A drone's motor mount grips the end of its arm tube between two halves. This is the lower one.

- Datum: the tube's axis, with x = 0 on the motor's axis and negative toward the hub.
- Tube 18 mm outside and 16 mm inside, ending at x = −25. That end must fix the motor's distance from the hub without measuring.
- The upper half covers x = −58 to −24 and ends 0.25 mm above the axis. It has M2.5 threads at x = −55 and −27, y = ±11.25.
- Screws are 10 mm long and need at least 4.5 mm of thread in the upper half.
- A rubber plug with a 17.5 mm flange sits in the tube's end, and leads pass through it.
- The joint carries 15 N, up or down, at x = 0.
- As light as possible; 1,600 pieces yearly.

The tube's end is the only reliable mark for the motor's position, so the cap carries the stop. Its bore is 18 mm up to x = −25 and 16 mm for the last millimetre. The lip this leaves meets the tube's wall and does not narrow the way for the leads.

The cap ends 0.25 mm below the axis. With the upper half that leaves a 0.5 mm gap, so the screws squeeze the tube before the halves can touch.

A half shell of 20 mm outside diameter has a 1 mm wall, which saves mass where the arm is longest. Four lugs, 6 mm wide, stand only at the screws. They reach 5 mm below the axis, so a 10 mm screw enters the upper half by 4.75 mm. The holes are 2.7 mm. Milling 6061 suits this size and volume without a casting tool.

The part in CadQuery (millimetres):

```python
"""Socket cap, drawn upside down: z runs from the tube's axis down to the screw heads."""

import cadquery as cq

MOTOR_R = 500
M2_5_CLEAR = 2.7
PIVOT_R = 114
TUBE_D, TUBE_WALL, TUBE_L = 18, 1, 340
TUBE_BORE = TUBE_D - 2 * TUBE_WALL
TUBE_SEAT = 21
SOCKET_D, SOCKET_FROM = 20, -58
TUBE_END = PIVOT_R + TUBE_SEAT + TUBE_L - MOTOR_R
SOCKET_LIP = 1  # in the cap: it stops on the tube's end and sets the motor's radius
SOCKET_TO = TUBE_END + SOCKET_LIP
SOCKET_GAP = 0.5  # stays open, so that the halves grip
LUG_W, LUG_Y = 6, 11.25
LUG_H = 5
LUG_XS = (SOCKET_FROM + LUG_W / 2, SOCKET_TO - LUG_W / 2)
SOCKET_SCREWS = [(x, y) for x in LUG_XS for y in (-LUG_Y, LUG_Y)]


def half_socket():
    """A half sleeve above the split, with two lugs on each side, before it is bored."""
    sleeve = (
        cq.Workplane("YZ", origin=(SOCKET_FROM, 0, 0))
        .circle(SOCKET_D / 2)
        .extrude(SOCKET_TO - SOCKET_FROM)
    )
    lugs = (
        cq.Workplane("XY")
        .pushPoints([(x, 0) for x in LUG_XS])
        .slot2D(2 * LUG_Y + LUG_W, LUG_W, 90)
        .extrude(LUG_H)
    )
    above_split = (
        cq.Workplane("XY", origin=((SOCKET_FROM + SOCKET_TO) / 2, 0, SOCKET_GAP / 2))
        .rect(2 * (SOCKET_TO - SOCKET_FROM), 4 * LUG_Y)
        .extrude(SOCKET_D)
    )
    return sleeve.union(lugs).intersect(above_split)


bore = cq.Workplane("YZ").circle(TUBE_BORE / 2).extrude(SOCKET_FROM)
tube = (
    cq.Workplane("YZ", origin=(SOCKET_FROM, 0, 0))
    .circle(TUBE_D / 2)
    .extrude(TUBE_END - SOCKET_FROM)
)
screws = (
    cq.Workplane("XY")
    .pushPoints(SOCKET_SCREWS)
    .circle(M2_5_CLEAR / 2)
    .extrude(SOCKET_D)
)

result = half_socket().cut(bore).cut(tube).cut(screws)
```
